- Carries a model-car wheel on a free-running axle and clamps the bearings' inner rings.
- Datum: outer face of the outer bearing. It is flush with the end of a fixed housing, 14 mm across.
- The inner ring is 4 mm inside and 5.6 mm outside. The shield next to it stands still.
- The axle's M4 thread starts 1.5 mm outboard and runs on past the wheel.
- The wheel's socket floor lies 10 mm outboard. The socket is 12.15 mm across flats and 5 mm deep, with 0.9 mm radii in its corners and round its floor.
- A lock nut outside the wheel needs 0.9 N m to turn. The axle can't be reached then, so this part has to hold it.
- Bumps: 40 N at the socket's floor. Yearly need: 3,000.

This is a threaded hexagon with a nose, turned from 12 mm hexagon bar in brass C360 and nickel plated.

The nose is 6 mm across, but its 0.3 mm chamfer leaves a 5.4 mm face. That face presses on the 5.6 mm inner ring and stays off the shield. The first 3.5 mm of the bore is opened to 4.2 mm, so the thread's start on the axle can't stop the nose before it clamps. That leaves 6.5 mm of M4 thread. Set with high-strength threadlocker, it holds the axle against the lock nut's 0.9 N m.

The part is 10 mm long, from ring to socket floor. The last 6 mm is hexagon, and the 4 mm nose keeps it clear of the fixed housing.

Corners are turned to 13.5 mm and the end tapers to 10.2 mm over 1.2 mm. Otherwise they would ride on the socket's radii and the wheel would run out of true.

The model, in FreeCAD:

```python
"""Front hub. Screwed onto the axle with threadlocker, it clamps the inner rings, and holds the axle while the wheel's nut is turned."""

import math

import FreeCAD as App
import Part
from FreeCAD import Vector

CLEAR = {2: 2.2, 2.5: 2.7, 3: 3.2, 4: 4.2}  # close clearance holes
EDGE = 0.3  # chamfer on turned ends
TRACK = 157
KINGPIN_X = 48.5
WHEEL_HEX, WHEEL_HEX_LENGTH = 12, 6  # the 12 mm hexagon of 1:10 model cars
HEX_CORNER_D, HEX_LEAD_D, HEX_LEAD = 13.5, 10.2, 1.2  # the hexagon's corners and end are turned to clear the radii in the wheel's socket
KNUCKLE_OUT = 20
FRONT_HUB_L, FRONT_HUB_NOSE, FRONT_HUB_RELIEF = TRACK / 2 - KINGPIN_X - KNUCKLE_OUT, 6, 3.5


def hexagon(across_flats):
    radius = across_flats / 2 / math.cos(math.radians(30))
    points = [Vector(radius * math.cos(math.radians(60 * i)), radius * math.sin(math.radians(60 * i)), 0)
              for i in range(6)]
    return Part.Face(Part.makePolygon(points + points[:1]))


def hex_hub(length, neck):
    """A round neck from z = 0 with the wheel's hexagon at its far end."""
    step, corner = length - WHEEL_HEX_LENGTH, HEX_CORNER_D / 2
    profile = [(0, 0), (neck / 2 - EDGE, 0), (neck / 2, EDGE), (neck / 2, step), (corner, step),
               (corner, length - HEX_LEAD), (HEX_LEAD_D / 2, length), (0, length), (0, 0)]
    # drawn on the YZ plane, so that the seam of the turned faces falls on a flat of the hexagon
    face = Part.Face(Part.makePolygon([Vector(0, r, z) for r, z in profile]))
    turned = face.revolve(Vector(0, 0, 0), Vector(0, 0, 1), 360)
    return hexagon(WHEEL_HEX).extrude(Vector(0, 0, length)).common(turned)


hub = hex_hub(FRONT_HUB_L, FRONT_HUB_NOSE)
hub = hub.cut(Part.makeCylinder(4 / 2, FRONT_HUB_L + 2, Vector(0, 0, -1)))
hub = hub.cut(Part.makeCylinder(CLEAR[4] / 2, FRONT_HUB_RELIEF))

result = hub
Part.show(result)
```
